- Carries an exchangeable tool head in front of a lift carriage.
- Datum: axis of the head's shaft, at the carriage's front face; x right, y forward, z up.
- Carriage face: x from -22 to 46, z from -22 to 68.
- Shaft: 16 mm, tapped M8 at its rear end, with a 4 mm keyway below. The head's collar stops at y = 52.
- Clocking dowel: 6 mm, at x = -7, z = 50, standing 25 mm out.
- Live socket: DE-9, centre at x = -17, z = 36, flange 10 mm ahead of the collar's stop, fixings 25 apart upright.
- Its cable, 5 mm, comes from the right, close to the carriage; the plug at its far end passes a 12 mm hole.
- Load: 135 N upward, up to 196 mm ahead of the carriage and 27 mm left of the shaft.
- Room: x from -40 to 28.
- The locking pin's lanyard ends here.
- 150 a year.

Shaft, dowel and socket must stand true to each other each time a head is changed, so they share one milled block of 6061-T6, 47 x 73 x 52 mm, with its lower left corner left out.

The shaft sits 30 deep in its bore, and an M8 screw from behind pulls it home. A 4 mm dowel in its keyway keeps it from turning. The off-centre load twists the head with 135 x 27 = 3.6 N m; on the clocking dowel, 50 mm away, that is 72 N.

Two M5 screws, reached through deep counterbores from the front, hold the block; two dowels in a hole and a slot place it. The load's moment is 26 N m. The lower screw alone, 35 mm below the top edge, would see about 750 N.

A slot 13 wide, open to the right, leads the cable in behind. A 12 mm bore takes it on to the socket, and a set screw grips it there in a rubber sleeve.

The part in OpenSCAD (millimetres):

```openscad
// Head mount. Carries the head shaft, the clocking dowel and the socket out through the column's opening.
//
// Drawn in the machine's frame: the brief's datum lies at (48, 82, 338), and y runs backward here, not forward.

$fn = 96;
EPS = 0.01;

// rotations that turn +z to each way
UP = [0, 0, 0];
RIGHT = [0, 90, 0];
FORWARD = [90, 0, 0];
BACK = [-90, 0, 0];

LEAD_IN = 0.4;  // chamfer at the mouth of a seat and on the end of a shaft
TIGHT = 0.01;  // interference of the seat of a bearing or dowel
DOWEL_LEAD_IN = 0.3;  // chamfer at the mouth of a dowel's hole
DOWEL_SLOT_PLAY = 0.05;  // room of a dowel across its slot, and along it
DOWEL_SLOT_TRAVEL = 1.5;

LIFT_X = 60;
SHAFT_X = 48;
SHAFT_Z = 338;
SHAFT_D = 16;
SHAFT_END_Y = 60;
NOSE_X = [21, 68];
NOSE_Y = [30, 82];
NOSE_Z = [322, 395];  // the safety pin stands 14 over it
NOSE_STEP = [32, 350];

NOSE_SCREWS = [for (z = [360, 387]) [LIFT_X, NOSE_Y[0], z]];  // M5
NOSE_SCREW_CLEARANCE = 5.5;
NOSE_SCREW_COUNTERBORE = 10;
NOSE_SCREW_GRIP = 12;

NOSE_DOWEL_D = 4;
NOSE_DOWELS = [[62, NOSE_Y[1], 328], [50, NOSE_Y[1], 388]];
NOSE_DOWEL_DEPTH = 8;

SHAFT_SCREW_CLEARANCE = 9;  // M8
SHAFT_SCREW_COUNTERBORE = 14;
SHAFT_SCREW_GRIP = 12;

CLOCK_DOWEL_D = 6;
CLOCK_DOWEL = [41, NOSE_Y[0], 388];
CLOCK_DOWEL_DEPTH = 11;

SHAFT_KEY_D = 4;  // in a keyway, it keeps the shaft's pin hole upright
SHAFT_KEY_Y = 38;

SOCKET_X = 31;  // D-sub DE-9, IEC 60807-3
SOCKET_Z = 374;
PLUG_PITCH = 25;
SOCKET_POSTS = [for (s = [-1, 1]) [SOCKET_X, NOSE_Y[0], SOCKET_Z + s * PLUG_PITCH / 2]];

PLUG_BORE = 12;  // the cable's other plug passes endwise; then a slit sleeve and a set screw grip the cable
GRIP_Y = 46;
SET_SCREW_HOLE = 4;
LANYARD_SCREW = [NOSE_X[0], 66, 360];

M3 = 3;
M3_PITCH = 0.5;
M3_TAP_DRILL = 2.5;

deep = NOSE_Y[1] - NOSE_Y[0];
way = PLUG_BORE + 1;

// Cylinders that start at the points, with a chamfer at the mouth.
module holes(d, points, way, depth, lead_in = 0) {
    for (p = points) translate(p) rotate(way)
        translate([0, 0, -EPS]) cylinder(d = d, h = depth + EPS);
    if (lead_in > 0) mouths(d, points, way, lead_in);
}

module mouths(d, points, way, lead_in) {
    for (p = points) translate(p) rotate(way)
        translate([0, 0, -EPS])
            cylinder(r1 = d / 2 + lead_in + EPS, r2 = d / 2, h = lead_in + EPS);
}

// Blind tapped holes, drilled two pitches past the thread.
module threads(points, way, depth) {
    holes(M3, points, way, depth);
    holes(M3_TAP_DRILL, points, way, depth + 2 * M3_PITCH);
}

// The second dowel's slot, which points at the first, so that their distance may stray.
module dowel_slot(dowels, d, depth) {
    span = dowels[1] - dowels[0];
    travel = span / norm(span) * DOWEL_SLOT_TRAVEL / 2;
    ends = [dowels[1] - travel, dowels[1] + travel];
    hull() holes(d + DOWEL_SLOT_PLAY, ends, FORWARD, depth);
    hull() mouths(d + DOWEL_SLOT_PLAY, ends, FORWARD, DOWEL_LEAD_IN);
}

function xy(c) = [c[0], c[1]];
function unit(v) = v / norm(v);

// A flat face through square corners (u, v, radius).
module outline(corners) {
    n = len(corners);
    steps = $fn / 4;
    polygon([
        for (i = [0 : n - 1])
            let (
                p = xy(corners[i]),
                r = corners[i][2],
                a = unit(xy(corners[(i + n - 1) % n]) - p),
                b = unit(xy(corners[(i + 1) % n]) - p)
            )
            for (k = [0 : steps])
                let (t = 90 * k / steps)
                p + r * (a * (1 - sin(t)) + b * (1 - cos(t)))
    ]);
}

difference() {
    translate([0, NOSE_Y[1], 0]) rotate(FORWARD) linear_extrude(deep)
        outline([
            [NOSE_STEP[0], NOSE_Z[0], 3],
            [NOSE_X[1], NOSE_Z[0], 3],
            [NOSE_X[1], NOSE_Z[1], 3],
            [NOSE_X[0], NOSE_Z[1], 3],
            [NOSE_X[0], NOSE_STEP[1], 2],
            [NOSE_STEP[0], NOSE_STEP[1], 8.5]
        ]);

    // cable way
    hull()
        holes(way, [for (x = [SOCKET_X, NOSE_X[1]]) [x, NOSE_Y[1], SOCKET_Z]], FORWARD, NOSE_Y[1] - GRIP_Y - 6);
    holes(PLUG_BORE, [[SOCKET_X, NOSE_Y[0], SOCKET_Z]], BACK, deep + EPS);
    holes(SET_SCREW_HOLE, [[NOSE_X[0], GRIP_Y, SOCKET_Z]], RIGHT, SOCKET_X - NOSE_X[0]);

    // shaft and its screw
    holes(SHAFT_D, [[SHAFT_X, NOSE_Y[0], SHAFT_Z]], BACK, SHAFT_END_Y - NOSE_Y[0], LEAD_IN);
    holes(SHAFT_SCREW_CLEARANCE, [[SHAFT_X, NOSE_Y[1], SHAFT_Z]], FORWARD, NOSE_Y[1] - SHAFT_END_Y + EPS);
    holes(SHAFT_SCREW_COUNTERBORE, [[SHAFT_X, NOSE_Y[1], SHAFT_Z]], FORWARD, NOSE_Y[1] - SHAFT_END_Y - SHAFT_SCREW_GRIP);

    // screws to the carriage
    holes(NOSE_SCREW_CLEARANCE, NOSE_SCREWS, BACK, deep + EPS);
    holes(NOSE_SCREW_COUNTERBORE, NOSE_SCREWS, BACK, deep - NOSE_SCREW_GRIP);

    // socket posts and lanyard
    threads(SOCKET_POSTS, BACK, 7);
    threads([LANYARD_SCREW], RIGHT, 6.2);

    // dowels
    holes(NOSE_DOWEL_D, [NOSE_DOWELS[0]], FORWARD, NOSE_DOWEL_DEPTH, DOWEL_LEAD_IN);
    dowel_slot(NOSE_DOWELS, NOSE_DOWEL_D, NOSE_DOWEL_DEPTH);
    holes(CLOCK_DOWEL_D - TIGHT, [CLOCK_DOWEL], BACK, CLOCK_DOWEL_DEPTH, DOWEL_LEAD_IN);
    holes(SHAFT_KEY_D - TIGHT, [[SHAFT_X, SHAFT_KEY_Y, NOSE_Z[0]]], UP, SHAFT_Z - SHAFT_D / 2 - NOSE_Z[0] + 1, DOWEL_LEAD_IN);
}
```
